Background: a toy car's body is an open tub, and this piece closes it and carries the roots of the two front and two rear upper legs. Heights count from axle level, x and y from the car's middle.

Requirements:
- Sit on the tub's rim at z 16.9, whose opening is 91.6 × 49.6 mm, and locate itself there. Tub screws stand at (±18.5, ±22.6).
- Take four leg tenons, 13.6 × 10 mm, centred at (±36, ±17), from above down to z 13.2. A 2.6 mm thread-forming screw at (±33.3, ±17) reaches 7 mm below that. Each tenon may pull with 67 N.
- Take the top cover's two screws at (±13, 0), also 2.6 mm and thread-forming, which reach down to z 12. That cover stands on this piece round the screws, at z 18.5, and elsewhere lies at z 18.6.
- Shut a notch in each end wall of the tub, 7.4 mm wide with its floor at z 2.5, and hold the 1.2 mm motor wires that lie in it against a tug. The notch cuts through a raised panel on the wall's outside, with its face at x ±48.4 and its top at about z 6.8; carry the panel on across the notch.
- Clear plugs that reach z 4.1 inside x ±42.
- 100,000 a year.

Closing the tub takes only a 1.6 mm plate. The leg roots and the wires give it its shape. It is moulded in ABS, parted under the plate, so pockets draw upward and bosses downward. The tongues at the ends step outward below z 6.9 to continue the tub's panel, so the upper half of the mould forms their outer faces, and there the parting runs down to their feet.

Four pockets hang below the plate for the tenons. Their outer walls stand 0.2 mm inside the tub's opening, so they also centre the deck, and no separate locating ribs are needed.

Under each pocket a 5.4 mm boss takes the leg's screw. With about 4.9 mm of full thread, 67 N gives 67 / (π × 2.6 × 4.9) = 1.7 MPa of shear in the plastic.

A plate of 1.6 mm alone would be too weak for this pull. It passes it on to the tub screws, 14.8 mm further in, and 67 × 14.8 = 990 N·mm on half its width, less a screw hole, would give 990 / (23.5 × 1.6² / 6) = 99 MPa, where ABS yields at about 40. So inside the tub the plate is 3.5 mm thick, down to z 15. It stays 1.6 mm on the rim, and over the tub's screw pillars and the walls between them, which stand level with the rim.

In line with the tub screws the thick part is 17.9 mm wide on each side of the middle, and bears the pull alone at 990 / (17.9 × 3.5² / 6) = 27 MPa. It begins 0.65 mm beyond the edge of a tub screw's 4.9 mm head, so the thin plate between them sees only 67 × 0.65 / (4.9 × 1.6² / 6) = 21 MPa. The price is a longer stay in the mould: cooling takes up to (3.5 / 1.6)² = 4.8 times as long.

At each end a tongue reaches down into the tub's notch and stops at z 3.5. That leaves 1 mm for wires of 1.2 mm, so they are pinched as the deck is screwed down, with no clamp to fit. The bosses end at z 5.5 or higher, above the plugs.

CAD program (CadQuery, mm):

```python
"""Deck."""

from math import radians, tan
import cadquery as cq

WALL = 1.6
DRAFT = 1
PIN_DRAFT = 0.6
PILOT_D = 2.1
CLEAR_D = 2.9
BOSS_D = 5.4
TUB_X, TUB_Y, TUB_Z = 47.4, 26.4, 18.5  # half sizes
RIM_Z = TUB_Z - WALL
DECK_T = 3.5  # inside the tub, where it carries the legs' pull to the tub screws
PILLAR_AT = (18.5, 22.6)
BEARING_WALL_Y = 18.4  # the tub's inner walls, level with its rim
END_PANEL, END_PANEL_H = [(-12, 9), (5.6, 9), (7, 7.6)], 1  # half of its outline, z and y
CABLE_NOTCH_W, CABLE_Z = 7.4, 3
CABLE_GRIP = 1  # the gap in which the motor leads are pinched
COVER_SCREW_X = 13
FOOT_X = (29.2, 42.8)
FOOT_W = 10
FOOT_Z = 13.2
FOOT_SCREW_AT = (33.3, 17)
BOARD_Z = -5.5


def lean(height, draft=DRAFT):
    return abs(height) * tan(radians(draft))


def four(x, y):
    return [(x, y), (-x, y), (-x, -y), (x, -y)]


def Boss(places, d, z0, z1, draft=DRAFT):
    """Round bosses or holes, d across at z0, that narrow toward z1 by their draft."""
    height = abs(z1 - z0)
    cone = cq.Solid.makeCone(
        d / 2, d / 2 - lean(height, draft), height, cq.Vector(0, 0, z0), cq.Vector(0, 0, z1 - z0)
    )
    return cq.Workplane("XY").pushPoints(places).eachpoint(lambda loc: cone.moved(loc), True)


def Pilot(places, d, z0, z1):
    """Cored holes for thread-forming screws, d across where the thread grips, from their mouth at z0 to z1."""
    return Boss(places, d + 0.1, z0, z1, PIN_DRAFT)


def Block(x, y, z0, z1, draft=DRAFT):
    """A drafted block. x and y are a span, or a half size about the middle."""
    (x0, x1), (y0, y1) = (v if isinstance(v, tuple) else (-v, v) for v in (x, y))
    return (
        cq.Workplane("XY", origin=((x0 + x1) / 2, (y0 + y1) / 2, z0))
        .rect(abs(x1 - x0), abs(y1 - y0))
        .extrude(z1 - z0, taper=draft)
    )


def foot_places():
    return four(sum(FOOT_X) / 2, FOOT_SCREW_AT[1])


FOOT_HALF = (FOOT_X[1] - FOOT_X[0]) / 2, FOOT_W / 2


def notch_room(x0):
    """What the deck's tongue may fill of the tub's notch, from x0 outward."""
    return Block((x0, TUB_X + 4), CABLE_NOTCH_W / 2 + lean(RIM_Z - CABLE_Z) - 0.1, RIM_Z, CABLE_Z + CABLE_GRIP / 2)


def deck_tongue():
    """Shuts the tub's notch, carries the top of its panel and pinches the motor leads. Its outer face is drawn upward, so its seam is at the foot."""
    ledge, face = END_PANEL[-1][0], TUB_X + END_PANEL_H
    return (
        cq.Workplane("XZ")
        .polyline([
            (0, 0), (face + 0.1, 0), (face - 0.05, ledge - 0.3),
            (TUB_X + 0.1, ledge - 0.1), (TUB_X, RIM_Z), (0, RIM_Z),
        ])
        .close()
        .extrude(CABLE_NOTCH_W, both=True)
        .intersect(notch_room(TUB_X - 2.1))
    )


deck = Block(TUB_X, TUB_Y, RIM_Z, TUB_Z).edges("not #Z").fillet(1.6)
# Thicker inside the tub, but clear of its inner walls and screw pillars
deck = deck.union(Block(PILLAR_AT[0] + 5, BEARING_WALL_Y - 0.5, RIM_Z, TUB_Z - DECK_T))
for way in (1, -1):
    deck = deck.union(
        Block((way * (PILLAR_AT[0] + 3.1), way * (TUB_X - WALL - 0.3)), TUB_Y - WALL - 0.3, RIM_Z, TUB_Z - DECK_T)
    )
# The pockets for the upper arms' feet also centre the deck in the tub
for sx, sy in four(1, 1):
    x0, x1, y0, y1 = FOOT_X[0] - 1.8, TUB_X - WALL - 0.2, FOOT_SCREW_AT[1] - FOOT_HALF[1] - 1.8, TUB_Y - WALL - 0.2
    deck = deck.union(Block((sx * x0, sx * x1), (sy * y0, sy * y1), RIM_Z, FOOT_Z - WALL, draft=3))
deck = deck.union(Boss(four(*FOOT_SCREW_AT), BOSS_D, FOOT_Z - 1, -BOARD_Z))
for turn in (0, 180):
    deck = deck.union(deck_tongue().rotate((0, 0, 0), (0, 0, 1), turn))

cover_screws = [(COVER_SCREW_X, 0), (-COVER_SCREW_X, 0)]
deck = deck.union(Boss(cover_screws, BOSS_D, RIM_Z, RIM_Z - 6))
for x, y in foot_places():
    deck = deck.cut(Block(FOOT_HALF[0] + 0.2, FOOT_HALF[1] + 0.2, TUB_Z, FOOT_Z).translate((x, y, 0)))
deck = deck.cut(Pilot(four(*FOOT_SCREW_AT), PILOT_D, FOOT_Z, 0))
deck = deck.cut(Pilot(cover_screws, PILOT_D, TUB_Z, 0))
deck = deck.cut(
    cq.Workplane("XY", origin=(0, 0, RIM_Z)).pushPoints(four(*PILLAR_AT)).circle(CLEAR_D / 2).extrude(WALL)
)

result = deck
```
